On this convertible truck, the push handle's two legs are also its rear legs, with a castor in each foot. Heights are from the floor, with the handle standing plumb.

- Leg centres are 382 mm apart.
- Castors: 25 mm round stems for 28 mm tube, 45 mm long. The legs end at 155 mm, and an M8 bolt crosses each at 176 mm.
- Sleeves with a 28.6 mm bore slide on the legs between 204 and 711 mm.
- An 8.5 mm locking point enters each leg from outside, at 254 or 673 mm.
- Side grips clamp on between 711 and 777 mm, with 10 mm tubes through each leg at 731 and 763 mm.
- The hands push at 850 to 1,100 mm.
- A 300 N push on the top, fore and aft, with the legs held at 292 mm.
- Wet hands and rain; 20,000 a year.

One tube bent to a U gives both legs and the push bar with no joint. The castors and sleeves call for 28 mm outside. A 1.2 mm wall leaves the stems 0.6 mm of play.

The worst push acts 660 mm above the sleeves: 300 × 660 / 2 = 99 N m a leg, or 153 MPa in this tube. S355 leaves a factor of over two. Chrome gives a hard, smooth surface for the sleeves to slide on.

The top's centreline is at 952 mm. The side grips need straight tube up to 777 mm, so the two bends, of 170 mm radius, start at 782. That is six diameters, gentle for so thin a wall.

All holes are pierced before bending, and lie on the legs' sides, near the neutral axis for a fore-and-aft push. The locking holes are 9.5 mm, through the outer wall only; those for the grips' tubes are 10.2 mm.

The model, in FreeCAD:

```python
"""Loop handle."""

import math

import FreeCAD as App
import Part
from FreeCAD import Vector

SLOPE = 33
M8_HOLE = 8.5
RAIL_DEEP = 36
RAIL_MID = RAIL_DEEP / 2
CRUSH_D = 10
AXLE_AT = (134, 118)
WHEEL_D = 254
PIVOT = (RAIL_MID, 942)
LEG_X, LEG_D, LEG_WALL, LOOP_TOP, LOOP_R = 191, 28, 1.2, 952, 170
SLEEVE_BELOW = 50
SLEEVE_ABOVE = 38
DOG_D = 8.5
SADDLE_BOLT_Z = (20, 52)
CASTOR_H = 155
COLLAR_H = 49
COLLAR_BOLT_Z = 176
FRAME = App.Placement(
    Vector(0, 0, WHEEL_D / 2), App.Rotation(Vector(1, 0, 0), SLOPE - 90)
) * App.Placement(Vector(0, -AXLE_AT[0], -AXLE_AT[1]), App.Rotation())


def on_frame(x, y, z):
    return FRAME.multVec(Vector(x, y, z))


PIVOT_Z = on_frame(0, *PIVOT).z
SADDLE_Z = PIVOT_Z + SLEEVE_ABOVE
DROP = PIVOT_Z - SLEEVE_BELOW - CASTOR_H - COLLAR_H


def hoop(half, foot, top, radius, diameter, wall):
    """A tube bent to a U that stands on its two ends."""
    flat = half - radius
    spring = top - radius
    bend = radius * math.sqrt(0.5)
    right_foot, right_spring = Vector(half, 0, foot), Vector(half, 0, spring)
    right_top, left_top = Vector(flat, 0, top), Vector(-flat, 0, top)
    left_spring, left_foot = Vector(-half, 0, spring), Vector(-half, 0, foot)
    curves = [
        Part.LineSegment(right_foot, right_spring),
        Part.Arc(right_spring, Vector(flat + bend, 0, spring + bend), right_top),
        Part.LineSegment(right_top, left_top),
        Part.Arc(left_top, Vector(-flat - bend, 0, spring + bend), left_spring),
        Part.LineSegment(left_spring, left_foot),
    ]
    path = Part.Wire([curve.toShape() for curve in curves])
    outer, inner = [
        path.makePipeShell([Part.Wire([Part.makeCircle(r, right_foot)])], True, False)
        for r in (diameter / 2, diameter / 2 - wall)
    ]
    return outer.cut(inner)


LEG_HOLES = [(COLLAR_BOLT_Z, M8_HOLE)] + [(SADDLE_Z + z, CRUSH_D + 0.2) for z in SADDLE_BOLT_Z]
LOCK_HOLE, LOCK_Z = DOG_D + 1, (PIVOT_Z, PIVOT_Z - DROP)

handle = hoop(LEG_X, CASTOR_H, LOOP_TOP, LOOP_R, LEG_D, LEG_WALL)
for z, diameter in LEG_HOLES:
    reach = LEG_X + LEG_D
    handle = handle.cut(
        Part.makeCylinder(diameter / 2, 2 * reach, Vector(-reach, 0, z), Vector(1, 0, 0))
    )
for side in (1, -1):
    # for the locking point, through the outer wall only
    for z in LOCK_Z:
        handle = handle.cut(
            Part.makeCylinder(
                LOCK_HOLE / 2, 5, Vector(side * (LEG_X + LEG_D / 2), 0, z), Vector(-side, 0, 0)
            )
        )

result = handle
Part.show(result)
```
